The side brush of a floor robot sweeps dirt out of corners with three bundles of bristles. This part holds them on the drive and is replaced when they wear.

Heights from the floor, on the drive's axis:
- Drive stub: hexagon, 6.5 mm across flats at 16.3 mm, narrowing to 6.36 mm at its end at 10.6 mm. A 2.9 mm screw enters it from below; head 5.5 × 2.4 mm.
- Robot's underside at 10 mm, with a round opening of 26.4 mm. From the drive's axis outward the underside ramps up at 35°, and the opening breaks out through its edge over a third of the round. The gear case ends at 17 mm.
- Bundles 3 mm wide and 1.6 mm thick, 120° apart, glued into this part. Their tips sweep a 78 mm radius on the floor.
- Keep at least 5 mm off the floor.
- 170 rpm; 0.2 N m at a jam.
- 50,000 a year, plus spares.

A jam puts 0.2 / 0.078 = 2.6 N on a bristle tip, so ABS is strong enough, and moulding gives the hexagon and the three seats in one shot.

The hub stands between 6 and 16 mm. An 11 mm boss goes up through the opening and takes the stub in a 6.6 mm hexagon, 5.4 mm deep, which narrows with the stub to 6.47 mm and leaves 0.1 mm across the flats. Below it a 2 mm web is clamped by the screw, whose head lies in a recess and stays off the floor.

Three arms reach out to 17 mm. Each has a seat for its bundle, open below and 10.5 mm long, with 1.4 mm walls beside it and 1.2 mm above. The arms end at 8.8 mm and pass 1.2 mm under the robot.

A 24 mm rim ties the arms together and rises 0.8 mm into the opening with 1.2 mm round it, which makes the way longer for hair on the inner half. Toward the robot's edge the underside lies above the rim or is cut away, and hair still reaches the boss; the manual must tell the user to take the hub off and clear it. The underside is hollowed between boss and rim to keep the walls thin.

The part in build123d (millimetres):

```python
"""Brush hub."""

from build123d import *

DRAFT = 0.7
BIG = 2.9
SMALL = 2.2
CLEAR = {BIG: 3.2, SMALL: 2.5}


def disc(d, *at):
    with BuildSketch() as s:
        with Locations(*at or [(0, 0)]):
            Circle(d / 2)
    return s.sketch


def rect(u0, u1, v0, v1, r=0):
    with BuildSketch() as s:
        with Locations(((u0 + u1) / 2, (v0 + v1) / 2)):
            Rectangle(abs(u1 - u0), abs(v1 - v0))
        if r:
            fillet(s.vertices(), r)
    return s.sketch


def poly(*corners):
    """A polygon; a corner (u, v, r) is rounded."""
    points = [c[:2] for c in corners]
    area = sum(a[0] * b[1] - a[1] * b[0] for a, b in zip(points, points[1:] + points[:1]))
    with BuildSketch() as s:
        Polygon(*(points if area > 0 else points[::-1]), align=None)
        for u, v, r in (c for c in corners if len(c) == 3):
            fillet(s.vertices().sort_by_distance((u, v, 0))[0], r)
    return s.sketch


def hexagon(flats):
    with BuildSketch() as s:
        RegularPolygon(flats / 2, 6, major_radius=False)
    return s.sketch


def union(sketches):
    return Sketch() + list(sketches)


def prism(sketch, start, end, taper=DRAFT, along="Z"):
    """The sketch, (x, y) along Z, (y, z) along X or (x, z) along Y, extruded from start to end. It narrows toward the end."""
    plane, sign = {"Z": (Plane.XY, 1), "X": (Plane.YZ, 1), "Y": (Plane.XZ, -1)}[along]
    base, way = plane.offset(sign * start), plane.z_dir * sign * (end - start)
    solids = [Solid.extrude(base * face, way) for face in sketch.faces()]
    if taper:
        neutral = Plane(base.origin, z_dir=way)
        solids = [s.draft([f for f in s.faces() if abs(f.normal_at().dot(plane.z_dir)) < 0.5], neutral, taper) for s in solids]
    return solids


def pad(sketch, start, end, taper=DRAFT, along="Z"):
    add(prism(sketch, start, end, taper, along))


def pocket(sketch, start, end, taper=DRAFT, along="Z"):
    add(prism(sketch, start, end, taper, along), mode=Mode.SUBTRACT)


def holes(d, places, start, end, along="Z"):
    pocket(disc(d, *places), start, end, 0, along)


def turned(*profile, at=((0, 0),), mode=Mode.ADD):
    """A profile of (radius, z) corners, revolved about an upright axis at each place."""
    solid = Solid.revolve((Plane.XZ * poly(*profile)).face(), 360, Axis.Z)
    add([Pos(*p) * solid for p in at], mode=mode)


BRUSH_HUB_Z = (6, 16)
TUFT_ROOT, TUFT_W, TUFT_T = (6.5, 17), 3, 1.6


def arms(r0, r1, w):
    return union(Rot(Z=k * 120) * rect(r0, r1, -w / 2, w / 2) for k in range(3))


def tuft_seats():
    return prism(arms(*TUFT_ROOT, TUFT_W), BRUSH_HUB_Z[0], BRUSH_HUB_Z[0] + TUFT_T, 0)


low, high = BRUSH_HUB_Z
with BuildPart() as p:
    turned((3.2, low), (4.6, low), (4.8, low + 3.2), (10, low + 3.2), (10.2, low), (12, low), (11.9, low + 4.8, 1), (5.6, low + 4.8),
           (5.5, high), (0, high), (0, low + 2.6), (3.15, low + 2.6))
    pad(arms(4, TUFT_ROOT[1], TUFT_W + 2.8), low, low + 2.8, 0)
    pad(arms(4, 11, TUFT_W + 2.8), low + 2.8, low + 4, 0)
    add(tuft_seats(), mode=Mode.SUBTRACT)
    pocket(hexagon(6.6), high, low + 4.6)
    holes(CLEAR[BIG], [(0, 0)], low + 2.6, low + 4.6)

result = p.part
```
